This lever locks a pluggable module in its cage. In mm: x back from the module's front, y from centre, z up from its underside.

It turns about x 6, z −0.6 in bearings 1.65 wide, at y 3.3–5.7 each side, open below until the lever is in and then staked shut. Its hook enters a triangular hole in the cage: upright face at x 11.5, at most 2.65 wide, 2.6 long, 0.65 below z 0. It must ride in over the cage's edge by itself and hold 90 N.

To release, two 0.8 wires, undersides at z −0.65 and y 0.45–3.3, press its front down 0.91 near x 1.5. The hook must then clear z 0. A spring 6.2 wide pushes up at z −1.48, near x 2.6.

Behind x 9 a sheet floor reaches up to z 0.15; the hook passes through a hole in it, x 11.1–14.5 and up to 3.4 wide. Above is a well 4.6 wide, up to z 3, from x 6 to x 14.5. Two 4.0 collars, centred at y ±3.125, z 4.3, stand there from x 13.2. 200,000 a year.

The hook needs a solid section and the pins must be round, so I cast the lever in zinc and plate it with nickel over copper. The die parts on the middle plane, and each half draws one pin out along its axis.

The pins are 1.5 mm thick and 10 mm over their ends. Each takes 45 N and bends at its root with 45 × 0.95 / 0.331 = 129 MPa. Zinc yields at about 221.

In front, a pad 6.4 mm wide and 0.85 thick lies between the wires and the spring. Pressed down 0.91 mm at 4.5 from the pivot, the lever tips about 11°. The hook's face, 5.5 behind the pivot, rises about 1.05, which clears its 0.65.

The rear arm steps up to lie above the sheet floor. It is 4.4 wide and 1.25 thick, and sees about 110 MPa beside the hook at 90 N. Its tip narrows so that it can rise between the collars. A ramp on the hook's rear lifts it over the cage's edge.

The model, in OpenSCAD:

```openscad
// Latch rocker.

$fn = 96;

STOP = 9;
// latch post
HOOK_X = STOP + 2.5;
HOOK_L = 2.6;
HOOK_W = 2.6;
HOOK_H = 0.65;
SHEET = 0.15;
FIT = 0.05;
DRAFT = 1;
UNDER = SHEET + FIT;
WELL_Z = 3;
WIRE = 0.8;
BAIL_Z = UNDER - FIT - WIRE / 2;
PIVOT_X = 6;
PIN_D = 1.5;
PIN_L = 10;
ARM_W = 4.4;
ARM_TOP = 1.45;
HUB_X = 4.8;
HUB_TOP = 0.1;
PAD_W = 6.4;
PAD_T = 0.85;
PIVOT_Z = UNDER - FIT - PIN_D / 2;
PAD_Z = BAIL_Z - WIRE / 2 + 0.02;  // the spring presses the pad on the wires

low = PAD_Z - PAD_T;
tip = HOOK_X + HOOK_L;
arm_r = 0.6;
crease_r = 0.01;  // inner corner of the pad, which opens into a cone with the draft

function unit(v) = v / norm(v);
function left(v) = [-v.y, v.x];

// Points of one corner p = [x, z, radius] between a and b, with the outline moved inwards by d
function corner(a, p, b, d) =
    let (
        q = [p.x, p.y],
        r = p[2],
        u = unit(q - [a.x, a.y]),
        v = unit([b.x, b.y] - q),
        m = (left(u) + left(v)) / (1 + u * v),
        turn = atan2(u.x * v.y - u.y * v.x, u * v),
        s = sign(turn),
        start = atan2(u.x, -u.y),
        steps = ceil($fn * abs(turn) / 360)
    )
    r == 0
        ? [q + d * m]
        : [for (i = [0:steps])
            let (t = start + turn * i / steps)
            q + s * r * m + (d - s * r) * [cos(t), sin(t)]];

// Counterclockwise corners to a closed outline
function outline(corners, d = 0) =
    let (n = len(corners))
    [for (i = [0:n - 1])
        each corner(corners[(i + n - 1) % n], corners[i], corners[(i + 1) % n], d)];

// XZ profile of width w that narrows from the middle to both sides
module drafted(corners, w) {
    middle = outline(corners);
    side = outline(corners, w / 2 * tan(DRAFT));
    n = len(middle);
    rotate([90, 0, 0])
        polyhedron(
            points = concat(
                [for (p = side) [p.x, p.y, -w / 2]],
                [for (p = middle) [p.x, p.y, 0]],
                [for (p = side) [p.x, p.y, w / 2]]
            ),
            faces = concat(
                [[for (i = [0:n - 1]) i]],
                [for (k = [0, n], i = [0:n - 1])
                    let (j = (i + 1) % n)
                    each [[k + i, k + i + n, k + j + n], [k + i, k + j + n, k + j]]],
                [[for (i = [n - 1:-1:0]) 2 * n + i]]
            ),
            convexity = 6
        );
}

// Hook seen from below
module hook_plan() {
    half = [[HOOK_X, HOOK_W / 2], [HOOK_X + 0.5, HOOK_W / 2], [tip, 0.2]];
    polygon(concat(
        [for (p = half) [p.x, -p.y]],
        [for (i = [2:-1:0]) half[i]]
    ));
}

module hook() {
    linear_extrude(2 * ARM_TOP, center = true)
        hook_plan();
}

// ramp of the hook
module ramp() {
    rotate([90, 0, 0])
        linear_extrude(2 * HOOK_W, center = true)
            polygon([
                [HOOK_X, -HOOK_H], [HOOK_X + 0.8, -HOOK_H], [tip, UNDER - 0.1],
                [tip, HOOK_H], [HOOK_X, HOOK_H]
            ]);
}

// steps up from the hub to lie above the sheet floor
module arm() {
    drafted([
        [HUB_X, low, 0],
        [PIVOT_X + 0.6, low, arm_r],
        [PIVOT_X + 2.2, UNDER, arm_r],
        [tip + 0.2, UNDER, 0],
        [tip + 0.2, ARM_TOP - 0.4, 0],
        [HOOK_X, ARM_TOP, arm_r],
        [PIVOT_X + 1.5, ARM_TOP, arm_r],
        [PIVOT_X + 0.3, HUB_TOP, arm_r],
        [HUB_X, HUB_TOP, 0]
    ], ARM_W);
}

// its tip narrows to rise between the collars
module wedge() {
    linear_extrude(2 * WELL_Z, center = true)
        polygon([[0, -7], [tip + 2.4, 0], [0, 7]]);
}

// pad between the wires and the spring
module pad() {
    drafted([
        [0, low, 0],
        [PIVOT_X + 0.6, low, 0],
        [PIVOT_X + 1, PIVOT_Z, 0],
        [PIVOT_X + 0.3, HUB_TOP, 0],
        [HUB_X, HUB_TOP, 0],
        [HUB_X - 1, PAD_Z, crease_r],
        [0, PAD_Z, 0]
    ], PAD_W);
}

module pin() {
    translate([PIVOT_X, 0, PIVOT_Z])
        rotate([90, 0, 0])
            cylinder(d = PIN_D, h = PIN_L, center = true);
}

module rocker() {
    intersection() {
        union() {
            intersection() {
                hook();
                ramp();
            }
            arm();
        }
        wedge();
    }
    pad();
    pin();
}

rocker();
```
